Two axes of a laboratory robot find home when a small part on the moving body darkens a slotted light barrier. On both, take the moving body's edge as datum. M3 threads lie 7.5 and 14.5 mm in from it, and the barrier's slot, 5 mm wide, is centred 0.5 mm in. The slot opens 4 mm above the mounting face and ends 12 mm above it. The barrier must stay dark from 11 mm below zero to 1 mm above on the longer of the two runs. At zero, its beam lies 7 mm below the threads on that run, and level with them on the other. There is no load but its own motion, at 50 mm/s at most. With two in each machine, 1,000 are needed a year.

One angle serves both axes: threads and slot lie alike from the edge, and the blade reaches 8 mm either way from the threads, so it covers the beam at zero on both. It is cut by laser from 1 mm stainless 304 and bent once, with 1 mm inside radius.

The blade stands 10 mm high. It reaches 6 mm into the slot and stops 2 mm short of its floor. At 1 mm thick it leaves 2 mm of air on each side, which covers the play of bend and screws.

The width along the travel is 16 mm. The dark run must be at least 12 mm, so 4 mm remain beyond the lower end and the controller always knows which way home lies.

The foot is 18 mm long with two 3.4 mm holes. Two screws keep the blade from turning into the barrier. The nearer hole stays almost 4 mm clear of the bend, so bending does not distort it.

The model, in OpenSCAD:

```openscad
// Flag.

$fn = 96;

FLAG_T = 1;
FLAG_L = 18;
FLAG_W = 16;
FLAG_H = 10;
FLAG_HOLES = [7.5, 14.5];
CLEARANCE = 3.4;  // M3
eps = 0.01;

function arc(centre, r, from, to, steps = $fn / 4) =
    [for (i = [0 : steps])
        let (a = from + (to - from) * i / steps)
        centre + r * [cos(a), sin(a)]];

// An angle, centred in y: its foot lies on z = 0 toward -x, and its blade rises at x = 0.
module bent_strip(foot, width) {
    bend = [-2 * FLAG_T, 2 * FLAG_T];
    rotate([90, 0, 0])
        linear_extrude(width, center = true)
            polygon(concat(
                [[-foot, 0]],
                arc(bend, 2 * FLAG_T, -90, 0),
                [[0, FLAG_H], [-FLAG_T, FLAG_H]],
                arc(bend, FLAG_T, 0, -90),
                [[-foot, FLAG_T]]
            ));
}

difference() {
    bent_strip(FLAG_L, FLAG_W);
    for (x = FLAG_HOLES)
        translate([-x, 0, -eps])
            cylinder(d = CLEARANCE, h = FLAG_T + 2 * eps);
}
```
